- Passes a changeover handle's motion into a snap-action switch, turning about 106° and back.
- Datum: front face of the switch housing, depths behind it in mm.
- The housing's front wall is 1.6 thick with a 9.8 hole, in which the spindle turns.
- A zinc pinion in front drives it by a 5 mm square stub, 6.5 long.
- An acetal rotor turns on it, depth 2.1 to 14.1: its bore is 11.2 at depth 8.1 and widens to 11.33 at the front end. From depth 8.1 backward, two 70° dogs fill the bore inward to a 5.4 circle. The spindle must push these dogs both ways with 39° of play.
- A cam begins at depth 11.3.
- Worst load: about 4 Nm, when a contact has welded and the handle is forced back.
- Greased once, for life. Batch for a year: 60,000.

The 39° of play is the point of this piece: the rotor must be able to run ahead of the hand. The rotor's dogs leave two gaps of 110°, so I give the spindle two wings of 71°. They stand round a 5 mm core and end at depth 10.9, clear of the cam.

In front of the wings is a collar 11 across at its shoulder and 10.87 at the wings, on which the rotor turns with 0.34 play: collar and bore have the same draft. A 9.6 journal passes through the housing wall, and the collar's shoulder stops it from coming out forward. A slightly tapered square socket, 5.1 at its mouth, takes the pinion's stub.

Glass-filled nylon is stiff enough and slides well on the acetal rotor. Under 4 Nm each wing pushes with about 490 N on 7.6 mm², some 65 MPa. This happens only with a welded contact, and needs a test. It is injection moulded, parted and gated at the collar, with a small blind core hole at the wing end.

The part in build123d (millimetres):

```python
"""Spindle. z points forward from a plane 16.2 behind the housing's front face, so depth = 16.2 - z."""

from math import cos, radians, sin, tan
from build123d import *

DRAFT = 0.6
WALL = 1.6
PLAY, FIT = 0.2, 0.1
RIM_Z = 46
NOSE_Z = 62.2
NOSE_L = NOSE_Z - RIM_Z
DECK_T = 1.9
ROOF = NOSE_L - WALL
SPINDLE_PLAY = 39  # lets the rotor fly from dead centre to full wipe, or full gap, while the hand stands still
DOG_R, DOG_GAP, DOG_H, CENTRE_D = 6.2, 110, 3, 5
SPINDLE_D = 11
JOURNAL_D = 9.6
DRIVE = 5
DRIVE_L = 6.5
WING_FOOT, STRUT_Z = DECK_T + DOG_H + 2 * PLAY, DECK_T + 2 * DOG_H + PLAY


def level(z):
    return Plane.XY.offset(z)


def polar(r, angle):
    return r * cos(radians(angle)), r * sin(radians(angle))


def post(d, z0, z1, draft=0, mode=Mode.ADD):
    """A round boss or hole, d across at z0 and narrowing toward z1."""
    size = dict(height=abs(z1 - z0), rotation=(180 * (z1 < z0), 0, 0), mode=mode)
    with Locations((0, 0, (z0 + z1) / 2)):
        if draft:
            Cone(d / 2, d / 2 - size["height"] * tan(radians(draft)), **size)
        else:
            Cylinder(d / 2, **size)


def sector(r, start, arc):
    with BuildSketch(mode=Mode.PRIVATE) as pie:
        with BuildLine():
            CenterArc((0, 0), r, start, arc)
            Polyline(polar(r, start + arc), (0, 0), polar(r, start))
        make_face()
    return pie.sketch


def square_post(side, z0, z1, draft):
    """A square boss or socket, side across at z0 and narrowing toward z1."""
    with BuildPart(mode=Mode.PRIVATE) as square:
        with BuildSketch(level(z0)):
            Rectangle(side, side)
        extrude(amount=z1 - z0, taper=draft)
    return square.part


def dogs(r, start, arc, bore):
    """Two opposite dogs of a clutch."""
    with BuildSketch(mode=Mode.PRIVATE) as pair:
        add([sector(r, start + turn, arc) for turn in (0, 180)])
        Circle(bore / 2, mode=Mode.SUBTRACT)
    return pair.sketch


with BuildPart() as spindle:
    post(SPINDLE_D, ROOF, WING_FOOT, DRAFT)
    with BuildSketch(level(WING_FOOT)):  # leaves two wings
        add(dogs(DOG_R, DOG_GAP / 2, 180 - DOG_GAP + SPINDLE_PLAY, CENTRE_D))
    extrude(amount=DOG_H, mode=Mode.SUBTRACT)
    post(2, WING_FOOT, STRUT_Z, 1, Mode.SUBTRACT)
    post(JOURNAL_D, ROOF, NOSE_L - PLAY)
    add(square_post(DRIVE + FIT, NOSE_L, NOSE_L - DRIVE_L - PLAY, 1), mode=Mode.SUBTRACT)  # for a 5 square drive

result = spindle.part
```
